Small children press this button on a toy's radio handset, often much too hard, to work a tactile switch with a soft stem, which needs 1.6 N, makes at 0.35 mm and has 0.7 mm of travel. Heights are from the circuit board: the switch's plunger ends at 7 mm, its body and solder pads reach 4.5 mm to either side, the underside of the housing lies at 11.6 mm and its outside at about 14.7 mm, with a rounded opening about 13 × 7.3 mm over the switch. The button is put in from below, must not come out of the opening, and is needed three times per handset, 300,000 a year.

The switch is the weak neighbour, so the key must press it and then spare it. A rib under the top ends 0.1 mm above the plunger. Two feet, 6 mm to either side and clear of the solder pads, end 0.8 mm above the board. They land just as the switch has used its 0.7 mm, and a child's full push then goes into the board. A switch that stands 0.2 mm low still gets 0.5 mm and makes. One that stands 0.2 mm high is at its end before the feet land, and its soft stem must give the rest; a hard stem would take the full push.

The cap is 12.5 × 6.8 mm, which leaves about 0.25 mm of play all round, and stands about 3 mm proud for a small thumb. Its upper edges have a 1.2 mm radius. Ears 1.2 mm thick make it 14.9 mm wide under the housing, so it can't be pulled out.

I mould it in ABS as a hollow cap with 1.2 mm sides and a 1.4 mm top, because a solid block would sink on the face that shows. The rib is kept thin for the same reason: 0.6 mm at its end and, with its draft, about 0.8 mm where it meets the top. A rib of 1.1 mm would be 1.28 mm thick there, about 90% of the top, and would leave a sink line across that face. The gate sits on an ear, out of sight.

The model, in build123d:

```python
"""Key. Here z = 0 is the seam of the handset's housing; the board's upper face, from which the brief measures, lies at SENDER_TOP, 2.2 mm above it."""

from math import radians, tan
from build123d import *

DRAFT = 0.6  # degrees, on bosses and ribs
SLOPE = tan(radians(DRAFT))


def bar(plane, at, size, length, grow=1, angle=0):
    """A drafted rib or pocket of that size on the plane; it thickens along its length, or thins if grow is negative."""
    ends = [(0, 0), (length, 2 * grow * SLOPE * abs(length))]
    return Solid.make_loft([Wire.make_rect(size[0] + more, size[1] + more).moved(plane.location * Pos(*at, h) * Rot(0, 0, angle)) for h, more in ends], ruled=True)


BOARD_T = 1.6
KEY_SIZE = (12.5, 6.8)
KEY_TOP = 20
CEILING = 13.8
WHIP_WIRE = 1.2
SENDER_Z = WHIP_WIRE / 2
SENDER_TOP = SENDER_Z + BOARD_T
TACT_H = 7
TACT_TRAVEL = 0.7
TACT_GAP = 0.1


def rounded_post(at, size, r, low, high, plane=Plane.XY, lean=SLOPE):
    """A block with round corners; it has that size at its foot, and draws in toward its head."""
    def ring_(h, less):
        outline = Wire.make_rect(size[0] - 2 * less, size[1] - 2 * less)
        return outline.fillet_2d(r - less, outline.vertices()).moved(plane.location * Pos(*at, h))

    return Solid.make_loft([ring_(low, 0), ring_(high, lean * abs(high - low))], ruled=True)


(w, d), under = KEY_SIZE, CEILING - 1.2
with BuildPart() as key:
    add(rounded_post((0, 0), KEY_SIZE, 1.5, under, KEY_TOP))
    fillet(key.faces().sort_by(Axis.Z)[-1].edges(), 1.2)
    add(bar(Plane.XY.offset(under), (0, 0), (w + 2.4, d - 3.2), 1.2, grow=0))  # ears that keep it in
    add(rounded_post((0, 0), (w - 2.4, d - 2.4), 0.6, under, KEY_TOP - 1.4), mode=Mode.SUBTRACT)
    add([bar(Plane.XY.offset(SENDER_TOP + TACT_H + TACT_GAP), (0, 0), (0.6, d - 2), KEY_TOP - SENDER_TOP - TACT_H - 1, grow=0.9)])  # presses the switch; thin, so that the top doesn't sink
    add([bar(Plane.XY.offset(SENDER_TOP + TACT_TRAVEL + TACT_GAP), (s * (w / 2 - 0.2), 0), (1.1, 2.6), under - SENDER_TOP)
         for s in (1, -1)])  # feet that spare the switch

result = key.part
```
